This is the fixed body of a small optical encoder on a servo motor's shaft, 4,000 a year. Heights start at its mounting plane; the x and y axes cross on the spindle's axis.

It must hold or meet:
- two 688 bearings (16 outside, 5 wide) at 2.5 to 7.5 and 10 to 15, with a spacer between their outer rings;
- a glass disc, 34 mm across, turning at 16.7 to 17.7;
- a 46.5 mm circuit board at 19.5: three M2 screws on a 41.6 mm circle at 30°, 150° and 270°, and two 2 mm dowels on it at 0° and 210°;
- a lamp, can 4.7 mm, its rim at 8.5, shining up at the disc from (−14.5, 0); two leads go to the board's edge at (−20.8, 0);
- a flat spring below, with M2.5 screws at (0, ±21);
- a snap-on cap, bore 47.7, rim at 12, beads at about 14.3.

Room: 53 mm across. The disc's track must run true within microns at 6,000 rpm.

True running starts with the bearings, so both sit in one straight 16.03 mm bore, turned from one side. Their outer rings are glued, which avoids squeezing such thin rings. 6061-T6 bar turns cleanly and takes the small threads; one chucking covers the whole turned shape.

The bore opens into a 36 mm chamber for the disc. Round it remains a ring 5.75 mm thick, and the board's screws and dowels lie near its middle. Below the bearings a lip, 1.5 mm thick and open to 13.5 mm, stops the lower outer ring.

The underside is milled back 1 mm round two 6 mm feet, so only they touch the spring plate and the rest of it can flex. A pocket from below takes the lamp to its height and leads its wires outwards to a 3.5 mm hole. A notch on top clears their solder pads.

Outside, a step from 50 to 47.5 mm stops the cap's rim, and a groove 0.6 mm deep takes its beads.

The part in OpenSCAD (millimetres):

```openscad
// Encoder base.

$fn = 96;
eps = 0.01;

LEAD = 0.5;  // lead-in chamfer
EDGE = 0.3;  // chamfer of the bores
GLUE = 0.03;  // play of a glued seat
PITCH = [[2, 0.4], [2.5, 0.45], [3, 0.5], [4, 0.7], [5, 0.8]];
ENCODER_BEARING = [8, 16, 5, 10.6];  // 688
FOOT_Y = 21;
ENCODER_D = 50;
FOOT_H = 1;
FOOT_D = 6;
CAP_SEAT_D = 47.5;
CAP_SEAT = 12;
SNAP_DEPTH = 0.6;
SNAP_AT = 13.5;
SNAP_W = 1.5;
ENCODER_LIP_D = 13.5;
ENCODER_LIP = 2.5;
SPACER_L = 2.5;
CHAMBER_D = 36;
CHAMBER = ENCODER_LIP + 2 * ENCODER_BEARING[2] + SPACER_L;
TRACK_R = 14.5;
BOARD_T = 1.6;
BOARD_AT = 19.5;
BOARD_TOP = BOARD_AT + BOARD_T;
BOARD_CIRCLE = 41.6;
BOARD_TURN = 30;
BOARD_DOWEL = [2, 8];
BOARD_DOWEL_TURNS = [0, 210];
BOARD_DOWEL_OUT = 2.4;
LAMP_D = 4.7;
LAMP_AT = 8.5;
LAMP_POCKET_W = 6.5;
WIRE_HOLE_D = 3.5;
PAD_NOTCH_W = 6;  // keeps the base off the lamp's solder pads
PAD_NOTCH_H = 1.5;

BOARD_DOWEL_AT = BOARD_TOP + BOARD_DOWEL_OUT - BOARD_DOWEL[1];
BOARD_DOWEL_HOLE = BOARD_AT - BOARD_DOWEL_AT + 0.3;
WIRE_HOLE_X = -BOARD_CIRCLE / 2;
BOARD_TAP = 5.2;
BOARD_DRILL = 6.5;
FOOT_TAP = 6.5;
FOOT_DRILL = 8;

// A tapped hole from z = 0 down: thread, tap drill and its 140 degree point.
module tapped_hole(size, tapped, drilled) {
    core = size - lookup(size, PITCH);
    rotate_extrude()
        polygon([
            [0, eps],
            [size / 2, eps],
            [size / 2, -tapped],
            [core / 2, -tapped],
            [core / 2, -drilled],
            [0, -drilled - core / 2 * tan(20)]
        ]);
}

module turned_body() {
    outside = ENCODER_D / 2;
    cap_seat = CAP_SEAT_D / 2;
    lip = ENCODER_LIP_D / 2;
    bearing = (ENCODER_BEARING[1] + GLUE) / 2;
    chamber = CHAMBER_D / 2;
    rotate_extrude($fn = 192)
        polygon([
            [cap_seat - LEAD, BOARD_AT],
            [cap_seat, BOARD_AT - LEAD],
            [cap_seat, CAP_SEAT],
            [outside, CAP_SEAT],
            [outside, 0],
            [lip, 0],
            [lip, ENCODER_LIP],
            [bearing, ENCODER_LIP],
            [bearing, CHAMBER - EDGE],
            [bearing + EDGE, CHAMBER],
            [chamber, CHAMBER],
            [chamber, BOARD_AT - EDGE],
            [chamber + EDGE, BOARD_AT]
        ]);
}

module snap_groove() {
    rotate_extrude($fn = 192)
        translate([CAP_SEAT_D / 2 - SNAP_DEPTH, SNAP_AT])
            square([2.5, SNAP_W]);
}

difference() {
    turned_body();
    snap_groove();

    // the face is cut back round two feet
    translate([0, 0, -eps])
        linear_extrude(FOOT_H + eps)
            difference() {
                circle(ENCODER_D);
                for (y = [-FOOT_Y, FOOT_Y])
                    translate([0, y]) circle(d = FOOT_D);
            }

    // pocket for the lamp's leads
    translate([0, 0, -eps])
        linear_extrude(LAMP_AT + eps)
            hull()
                for (x = [-TRACK_R, WIRE_HOLE_X])
                    translate([x, 0]) circle(d = LAMP_POCKET_W);

    translate([-TRACK_R, 0, -eps])
        cylinder(r = LAMP_D / 2 + 0.05, h = BOARD_AT + 2 * eps);
    translate([WIRE_HOLE_X, 0, -eps])
        cylinder(d = WIRE_HOLE_D, h = BOARD_AT + 2 * eps);
    translate([WIRE_HOLE_X, 0, BOARD_AT])
        cube([ENCODER_D - CHAMBER_D, PAD_NOTCH_W, 2 * PAD_NOTCH_H], center = true);

    for (k = [0:2])
        rotate([0, 0, BOARD_TURN + 120 * k])
            translate([BOARD_CIRCLE / 2, 0, BOARD_AT])
                tapped_hole(2, BOARD_TAP, BOARD_DRILL);

    for (turn = BOARD_DOWEL_TURNS)
        rotate([0, 0, turn])
            translate([BOARD_CIRCLE / 2, 0, BOARD_AT - BOARD_DOWEL_HOLE - 0.6])
                cylinder(d = BOARD_DOWEL[0], h = BOARD_DOWEL_HOLE + 0.6 + eps);

    for (y = [-FOOT_Y, FOOT_Y])
        translate([0, y, 0])
            rotate([180, 0, 0])
                tapped_hole(2.5, FOOT_TAP, FOOT_DRILL);
}
```
